The base of a benchtop glue robot needs a floor and two side walls round its frame and electrics. Take x from the centre line, y from the front datum and z from the bench. The columns' inner faces stand at x = ±300 mm. Their 80 mm square joints pass through the walls at y 690, z 105. Feet clamp the floor to the frame at x ±272, y 70 and 950, with the floor's underside at z 20. The deck's underside is at z 168.5, and the rear wall at y 1,010. The front panel slopes from y 0, z 170 to y -104, z 61. M4 screws hold the deck to the walls at x ±290, y 368 and 702, and the front panel at x ±290, y 9. In the floor, three M4 screws each, at x -200, 0 and 200, hold the front panel (y -90), a bulkhead (y 18) and the rear wall (y 1,000). An M4 earth stud stands at x 230, y 930. About 5 kg of electrics stand on six posts, at x -120 and 95, y 205, 480 and 635. Two 8 mm cables rise at the left edge near y 746, and the deck must slide forwards past them. A rear fan needs an air inlet. We build 200 a year in dusty workshops.

The frame carries the machine, so this is an enclosure: one blank of 1.2 mm DC01 steel with four bends. It is 599 mm wide, which leaves 0.5 mm to each column.

The walls end in 21.5 mm inward rims. These stiffen the edges and hold clinch nuts for the deck and front panel. An 83 mm square window in each wall lets the column joint through without touching the sheet.

The left rim is interrupted for 32 mm at the cables. The wall beside it has a notch 21 mm long and 10 mm deep, into which the cables swing while the deck slides.

Seventeen slots of 5 x 60 mm in the floor, near the front, let air in so that it crosses the electrics to the fan. Left bare, they would let the fan draw workshop dust over the electrics, so a coarse filter mat covers them inside. Its magnetic frame, 360 x 90 mm, clings to the steel floor, and the mat can be changed with the deck off. The frame holds the mat 5 mm above the floor, so that air passes through its whole opening of 330 x 60 mm, four times the slots' area. Flat on the floor, only the strips over the slots would filter, and they would soon clog. The blank is too large to tumble, so its edges are broken by 0.25 mm before bending and powder coating.

The part in CadQuery (millimetres):

```python
"""Base shell."""

import math
import cadquery as cq

BOTH = (-1, 1)
CLEAR = {3: 3.4, 4: 4.5, 5: 5.5, 6: 6.6, 8: 9.0}
CLINCH = {3: (4.2, 6.3, 1.5), 4: (5.4, 7.9, 2.0)}  # hole, body, height
STANDOFF = {3: 4.2, 4: 7.1}
THIN, THICK = 1.2, 1.5  # sheet; the inner bend radius is one thickness
CORNER_GAP = 0.5
EDGE_BREAK, SHORT_EDGE = 0.25, 30  # covers too large to tumble have their cut edges broken before they are coated
BASE_HALF, BASE_REAR, FOOT_H, DECK_Z = 300, 1010, 20, 170
RIM_Z = DECK_Z - THICK
RIM_W = 22
SHELL_HALF = BASE_HALF - CORNER_GAP
NOSE_Y = -104
NOSE_Z = 61
SLOPE = math.degrees(math.atan2(DECK_Z - NOSE_Z, -NOSE_Y))
PANEL_SCREWS = [(145 * k, 9) for k in range(-2, 3)]
DECK_SIDE_SCREWS = [(s * 290, y) for s in BOTH for y in (368, 702)]
FLOOR_ROW = (-200, 0, 200)
NOSE_SCREWS, BULKHEAD_SCREWS, REAR_SCREWS = ([(x, y) for x in FLOOR_ROW] for y in (NOSE_Y + 14, 18, BASE_REAR - 10))
NOTCH_AT = (-284, 746)
WALL_GAP_YS, WALL_GAP_H = (741, 762), 10  # takes the harnesses while the deck slides
EARTH_AT = (230, 930)
TUBE_W = 30
FOOT_YS = (70, 950)
COLUMN_PAD_T = 10
COLUMN_PAD_W = 80
PACKER, PACKER_Z = (3, COLUMN_PAD_W, 80), 105  # reaches through the shell, so that column and pad bear metal on metal
FRAME_HALF = BASE_HALF - PACKER[0] - COLUMN_PAD_T
LONG_X = FRAME_HALF - TUBE_W / 2
FEET = [(s * LONG_X, y) for s in BOTH for y in FOOT_YS]
TRAY_POSTS = [(x, y) for x in (-120, 95) for y in (205, 480, 635)]
BRIDGE_Y = 690


def drill(points, d, z):
    """Cutters for holes through the sheet whose lower face is at z."""
    return cq.Workplane("XY", origin=(0, 0, z)).pushPoints(points).circle(d / 2).extrude(THIN)


def break_edges(cover, t, size):
    """Chamfers a sheet's cut edges on both faces. Round holes stay square for their nuts; the break on short edges is not drawn"""
    across = lambda edge: abs(edge.Length() - t) < 0.001
    cut = [
        face
        for face in cover.faces().vals()
        if SHORT_EDGE < face.Area() / t < face.outerWire().Length() / 2 and any(map(across, face.Edges()))
    ]
    edges = [edge for face in cut for edge in face.Edges() if not across(edge) and not edge.IsClosed()]
    return cover.newObject(edges).chamfer(size)


rim = BASE_HALF - RIM_W
drop = (THICK + 0.2) / math.cos(math.radians(SLOPE))
length = BASE_REAR - (NOSE_Y + 2 * THICK)
height = RIM_Z - FOOT_H
bend_z = RIM_Z - 2 * THIN
section = cq.Workplane("XZ", origin=(0, BASE_REAR, FOOT_H + height / 2))

# folded sheet, open between the rims
inside = section.rect(2 * (SHELL_HALF - THIN), height - 2 * THIN).extrude(length).edges("|Y").fillet(THIN)
opening = (
    cq.Workplane("XY")
    .box(2 * rim, length + 2, DECK_Z - bend_z, centered=(True, False, False))
    .translate((0, BASE_REAR - length - 1, bend_z))
)
shell = (
    section.rect(2 * SHELL_HALF, height)
    .extrude(length)
    .edges("|Y")
    .fillet(2 * THIN)
    .cut(inside)
    .cut(opening)
)

# sloping nose
nose = (
    cq.Workplane("YZ")
    .polyline([(NOSE_Y, NOSE_Z - drop), (0, DECK_Z - drop), (0, DECK_Z), (NOSE_Y, DECK_Z)])
    .close()
    .extrude(BASE_HALF, both=True)
)
front_rim = (
    cq.Workplane("XY")
    .box(2 * BASE_HALF, 2 - NOSE_Y, DECK_Z - bend_z, centered=(True, False, False))
    .translate((0, NOSE_Y, bend_z))
)
shell = shell.cut(nose).cut(front_rim)

# notch in the left rim and gap in the wall below it
notch = (
    cq.Workplane("XY")
    .box(RIM_W, 2 * 16, DECK_Z - bend_z, centered=(False, True, False))
    .translate((-BASE_HALF, NOTCH_AT[1], bend_z))
)
wall_gap = (
    cq.Workplane("XY")
    .box(4 * THIN, WALL_GAP_YS[1] - WALL_GAP_YS[0], 2 * WALL_GAP_H)
    .edges("|X")
    .fillet(4)
    .translate((-SHELL_HALF, sum(WALL_GAP_YS) / 2, RIM_Z))
)
shell = shell.cut(notch).cut(wall_gap)

# packer windows in both walls
packers = (
    cq.Workplane("XY")
    .box(2 * BASE_HALF, PACKER[1] + 3, PACKER[2] + 3)
    .edges("|X")
    .fillet(3)
    .translate((0, BRIDGE_Y, PACKER_Z))
)
shell = shell.cut(packers)

# air inlet, under a filter mat in a magnetic frame
inlet = (
    cq.Workplane("XY", origin=(0, 90, FOOT_H))
    .rarray(20, 1, 17, 1)
    .slot2D(60, 5, 90)
    .extrude(2 * THIN)
)
shell = shell.cut(inlet)

for points, d, z in [
    (DECK_SIDE_SCREWS + PANEL_SCREWS[::4], CLINCH[4][0], RIM_Z - THIN),
    (BULKHEAD_SCREWS + REAR_SCREWS, CLEAR[4], FOOT_H),
    (NOSE_SCREWS, CLINCH[4][0], FOOT_H),
    (TRAY_POSTS, STANDOFF[4], FOOT_H),
    (FEET, 16, FOOT_H),
    ([EARTH_AT], 4, FOOT_H),
]:
    shell = shell.cut(drill(points, d, z))

result = break_edges(shell, THIN, EDGE_BREAK)
```
